Needed: 1,600 a year of the piece that ties a fabric belt to the metal waist frame of a powered hip brace.

- The belt's woven end is sewn into a sleeve round this piece. It pulls within 22 degrees of square to the line of the screws, in the plane of the frame's face, with 200 N at most.
- The frame has two M4 threads, 26 and 93 mm from the hip axis on one straight line through it.
- Spacers, 8 mm across and 6 long, stand between frame and piece at both screws.
- Room: 3 mm of thickness between the spacers' ends and the wearer's padding, besides the fabric.
- The sleeve must not be cut by it, in years of tugging and sweat.

The belt needs a stiff bar in its sleeve, held at both ends. The threads are 67 mm apart. If all 200 N pulled at mid-span, the moment would be 200 x 67 / 4 = 3,350 N·mm.

The pull lies in the plane of the plate, so width does the work and thickness can stay small. A strip 16 mm wide and 2 thick has 2 x 16²/6 = 85 mm³. Its rounded edges take 2% of that, and the 84 mm³ left give 40 MPa. 5052-H32 bears several times that and stands sweat without a coating. At 2 mm it also keeps within the 3 mm of room.

It is cut flat by laser, with two 4.5 mm holes for the M4 screws. Both ends are full half-rounds about the holes, 83 mm over all, so the sleeve finds no corner in the outline. Tumbling takes off the laser's burr, which would saw through the weave.

The sleeve turns round the long edges. The laser leaves these square, with no radius at all, and years of tugging would cut the weave there. So a rounding cutter gives the outline's edges a radius of 0.5 mm on both faces, ahead of the tumbling. That leaves 1 mm of the plate's thickness straight between the two radii.

The part in CadQuery (millimetres):

```python
"""Belt plate."""

import cadquery as cq

BELT_SCREWS = [(26, 0), (93, 0)]
BELT_PLATE_W, BELT_PLATE_T, BELT_PLATE_EDGE = 16, 2, 0.5  # BELT_PLATE_EDGE: radius of the edges that the sleeve turns round
CLEAR = {2: 2.2, 2.5: 2.9, 3: 3.4, 4: 4.5}  # clearance holes

plate = (
    cq.Workplane("XY")
    .center((BELT_SCREWS[0][0] + BELT_SCREWS[1][0]) / 2, 0)
    .slot2D(BELT_SCREWS[1][0] - BELT_SCREWS[0][0] + BELT_PLATE_W, BELT_PLATE_W)
    .extrude(BELT_PLATE_T)
    .faces("|Z")
    .edges()
    .fillet(BELT_PLATE_EDGE)  # the outline on both faces, not the holes
    .faces(">Z")
    .workplane(origin=(0, 0, 0))
    .pushPoints(BELT_SCREWS)
    .hole(CLEAR[4])
)

result = plate
```
